Two steel uprights, 20 mm wide and 30 mm deep, rise through a slot in the lid of a robot's base and carry its upper body. Between them a 190 g lidar stands in a plastic holder, and this part is the shelf under it and belongs to the frame. Take the point midway between the uprights as datum, y to the rear; their centres are at x ±55. The lid's slot reaches x ±68 and y +19 and should be hidden, while the lid must still slide out underneath. The removable deck ends at y −78. Sloping 20 mm square braces land on the shelf ahead of each upright, as far as y −42. The holder spans x ±53 and y −74 to +28, and is held by two M4 screws at x ±20, y +22. The lidar's lead, with a 16 × 8 mm plug, goes down at y +7 through a snap-in bush for a 22 mm hole. Make 150 a year; spills are likely.

The shelf is welded to steel uprights, so it is mild steel too: 3 mm S235, laser-cut, and powder-coated with the finished frame against spills.

It measures 150 × 105 mm. That covers the lid's slot by 7 mm at each side and 9 mm at the rear, and gives the holder support over its full length. The front edge stops 1 mm behind the deck's end, so the deck can be lifted past it.

The uprights pass through two openings with 0.2 mm of room all round. This lets the plate slide down them in the jig and leaves a close joint for the weld.

The holder's M4 screws thread straight into the plate. Three millimetres give about four turns, enough for a light sensor, and no nuts hang below where the lid slides. The 22 mm hole suits the bush, which snaps behind a 3 mm wall.

The part in OpenSCAD (millimetres):

```openscad
// Foot plate. The origin lies level with its underside, 138 mm ahead of the point midway between the uprights; y runs to the rear.

$fn = 96;

FOOT_X = 75;
FOOT_Y0 = 61;
FOOT_Y1 = 166;
FOOT_T = 3;
POST_X = 55;
POST_Y = 138;
POST_W = 20;
POST_D = 30;
LEAD_HOLE = 22;
PEDESTAL_SCREWS = [20, 160];
LIDAR_LEAD = [0, 145];
TUBE_R = 3;

// Its children at a point on the left and on the right of the middle plane.
module pairs(p) {
    for (side = [-1, 1])
        translate([side * p[0], p[1]])
            children();
}

module rounded_rectangle(w, d, r) {
    offset(r)
        square([w - 2 * r, d - 2 * r], center = true);
}

linear_extrude(FOOT_T)
    difference() {
        translate([0, (FOOT_Y0 + FOOT_Y1) / 2])
            rounded_rectangle(2 * FOOT_X, FOOT_Y1 - FOOT_Y0, 3);
        pairs([POST_X, POST_Y])
            rounded_rectangle(POST_W + 0.4, POST_D + 0.4, TUBE_R);
        pairs(PEDESTAL_SCREWS)
            circle(d = 4);
        translate(LIDAR_LEAD)
            circle(d = LEAD_HOLE);
    }
```
